Three hand holes in a robot's painted aluminium castings need a common lid, so 900 lids a year. The largest hole is 64 mm square. Around each, four M5 threads stand 40 mm either side of the centre in both directions. The smallest seat is a raised pad 98 mm square with R9 corners; another seat lies in a pocket 101 mm square and 5 mm deep, where the lid itself should not stand proud. A gasket, 0.8 mm thick when squeezed, goes underneath. All three ride on moving links. They see chips, dust, splashes and the hands of service staff, but carry no load.

One lid for three places has to suit the tightest of them. I make it 96 mm square with R8 corners: it stays inside the 98 mm pad, drops into the 101 mm pocket and overlaps the 64 mm hole by 16 mm on each side.

The material is 3 mm 5052 aluminium sheet. It is light for the moving links and stiff enough across screws 80 mm apart. With its gasket it stands 3.84 mm high, so it lies just below the rim of the 5 mm pocket.

A laser cuts the outline and the four 5.5 mm holes. The lid is then tumbled, because people handle its edges and paint holds poorly on a sharp one, and painted. It has no bends or threads, and being square it fits in any of four positions.

CAD program (CadQuery, mm):

```python
"""Hatch plate."""

import cadquery as cq

SHEET_T = 3.04
HATCH, HATCH_RIM = 96, 16  # hand-hole plates
CLEARANCE = {3: 3.4, 4: 4.5, 5: 5.5, 6: 6.6, 8: 9, 10: 11, 16: 18}

t = SHEET_T

plate = (
    cq.Workplane("XY")
    .box(HATCH, HATCH, t, centered=(True, True, False))
    .edges("|Z")
    .fillet(8)
    .faces(">Z")
    .workplane(origin=(0, 0, t))
    .rarray(HATCH - HATCH_RIM, HATCH - HATCH_RIM, 2, 2)
    .hole(CLEARANCE[5])
)

result = plate
```
